Fills the gap between a scooter's front wheel and one fork leg. Measure from the wheel's middle plane.

- The wheel's bearing has its face at 12 mm. Only its inner ring, 8 mm bore and 12.5 mm outside, may be touched.
- The leg's inner face is at 13.6 mm. It has a 10 mm hole in line with the axle, at least 4 mm deep.
- An 8 mm axle passes through and clamps everything together.
- The wheel is lifted in from below with both spacers already in place, so they must stay put by themselves and leave about 0.1 mm on each side.
- Wet and gritty surroundings.
- Two per scooter: 20,000 a year.

The gap is 1.6 mm. A shoulder 1.5 mm thick leaves 0.1 mm for sliding the wheel in, which the axle then draws shut.

So thin a washer would fall out during a wheel change. This one has a spigot, 10.04 mm across and 3 mm long, pressed into the leg's 10 mm hole. Its tip is tapered to start straight, and it stops 1 mm short of the hole's least depth, so the shoulder always seats first.

It is turned from 6061-T6. The face toward the wheel is 12 mm across, within the bearing's inner ring. From there a cone widens to 15 mm against the leg, which spreads the axle's pull round the hole. The 8.2 mm bore lets the axle pass and leaves 0.9 mm of wall in the spigot.

The model, in CadQuery:

```python
"""Front spacer. Its spigot keeps it in the fork's leg.

Z = 0 is the face toward the wheel, 12 mm from the wheel's middle plane once the axle is tight; Z runs toward the leg.
"""

import cadquery as cq

wheel_w = 24
spacer_d = 12
spacer_bore = 8.2
heel_d, bush_d, bush_l, bush_grip = 15, 10, 3, 0.04  # the heel against the leg, and the spigot pressed into its hole
front_play = 0.1
leg_gap = 27.2
front_spacer_l = (leg_gap - wheel_w) / 2 - front_play


def turned(profile):
    """A body of revolution about Z from (radius, z) corners."""
    return cq.Workplane("XZ").polyline(profile).close().revolve(360, (0, 0, 0), (0, 1, 0))


front_spacer_side = [(spacer_d / 2, 0), (heel_d / 2, front_spacer_l - 0.5), (heel_d / 2, front_spacer_l), ((bush_d + bush_grip) / 2, front_spacer_l),
                     ((bush_d + bush_grip) / 2, front_spacer_l + bush_l - 0.5), (bush_d / 2 - 0.2, front_spacer_l + bush_l)]
side = front_spacer_side

result = turned([(spacer_bore / 2, 0), *side, (spacer_bore / 2, side[-1][1])])
```
